A crawler is lifted by a bought M8 ring bolt: shank 13, collar 20 across, ring 36 across, opening 20, its centre 18 above its seat. Design what holds that bolt above the gearbox housing, so that a hook gets in from any side.

Heights count from the housing's top face. A beam sinks around the spot until its upper face is 26 up, and a hook needs 20 more under the opening. The ring's top must stay below 78, the height of the lamp pod. The beam's window is 42 wide and 51 long, with our spot on its centreline, 21 from the rear end.

Below the spot the housing is solid aluminium, 30 thick front to back, with its gas-filled room 14 behind our axis. The room must stay tight.

Load: 720 N upward. Wet, dirty sewer air. 300 a year.

The height has a narrow window. The ring's opening starts 8 mm above its seat, so the post must be at least 26 + 20 - 8 = 38 mm tall. The ring's top adds 36 mm, which caps it at 42 mm. I take 40 mm.

It is turned from 303 stainless bar, which cuts cleanly and stands the wet. The 20 mm diameter matches the ring bolt's collar and passes the beam's window with at least 11 mm to spare all round.

Below, a 16 mm stem with an M12 x 1.5 thread goes into a blind hole, leaving 8 mm of metal to the gas room. A 10 mm relief under the shoulder lets the post seat flat; at 720 N it carries 720 / 78.5 = 9 MPa. The top has an M8 thread 15 mm deep for the 13 mm shank.

A 5 mm cross hole, 12 mm up, takes a tommy bar for tightening. It stays clear of the M8 hole's end.

CAD program (FreeCAD, mm):

```python
"""Eye post. It holds the lifting eye over the lowered beam, where a hook reaches it from any side."""

import math
import FreeCAD as App
import Part
from FreeCAD import Vector

X, Z = Vector(1, 0, 0), Vector(0, 0, 1)
PITCH = {2: 0.4, 2.5: 0.45, 3: 0.5, 4: 0.7, 5: 0.8, 6: 1, 8: 1.25, 12: 1.5, 16: 1.5, 17: 1, 22: 1.5}
TAP_DRILL = {2: 1.6, 2.5: 2.05, 3: 2.5, 4: 3.3, 5: 4.2, 6: 5, 8: 6.8, 12: 10.5, 16: 14.5, 22: 20.5}
LIFTING_EYE = (8, 13, 20, 20, 36, 18)
EYE_POST, EYE_POST_THREAD, EYE_POST_TOMMY = 40, (12, 16), (5, 12)  # the eye's opening begins 22 over the lowered beam, and its top stays under the pod's


def broken(corners):
    """The points of a polygon; a third number chamfers that corner."""
    points = []
    for k, (u, v, *size) in enumerate(corners):
        if not size:
            points.append((u, v))
            continue
        for other in (corners[k - 1], corners[(k + 1) % len(corners)]):
            far = math.dist((u, v), other[:2])
            points.append((u + (other[0] - u) * size[0] / far, v + (other[1] - v) * size[0] / far))
    return points


def half_section(profile):
    """Radii and heights of a turned profile of (diameter, z) or (diameter, z, chamfer)."""
    return broken([(d / 2, *rest) for d, *rest in profile])


def turn(profile):
    points = [Vector(r, 0, z) for r, z in half_section(profile)]
    return Part.Face(Part.makePolygon(points + points[:1])).revolve(Vector(0, 0, 0), Z, 360)


def tapped(shape, point, out, size, depth):
    """A thread of that depth; its tap drill goes on for two pitches."""
    shape = shape.cut(Part.makeCylinder(TAP_DRILL[size] / 2, depth + 2 * PITCH[size], point, -out))
    return shape.cut(Part.makeCylinder(size / 2, depth, point, -out))


POST_PROFILE = [(0, -EYE_POST_THREAD[1]), (EYE_POST_THREAD[0], -EYE_POST_THREAD[1], 1), (EYE_POST_THREAD[0], -3), (10, -3), (10, 0),  # thread relief
                (LIFTING_EYE[2], 0), (LIFTING_EYE[2], EYE_POST, 0.3), (0, EYE_POST)]

post = turn(POST_PROFILE)
post = tapped(post, Vector(0, 0, EYE_POST), Z, LIFTING_EYE[0], LIFTING_EYE[1] + 2)
post = post.cut(Part.makeCylinder(EYE_POST_TOMMY[0] / 2, LIFTING_EYE[2] + 2, Vector(-LIFTING_EYE[2] / 2 - 1, 0, EYE_POST_TOMMY[1]), X))

result = post
Part.show(result)
```
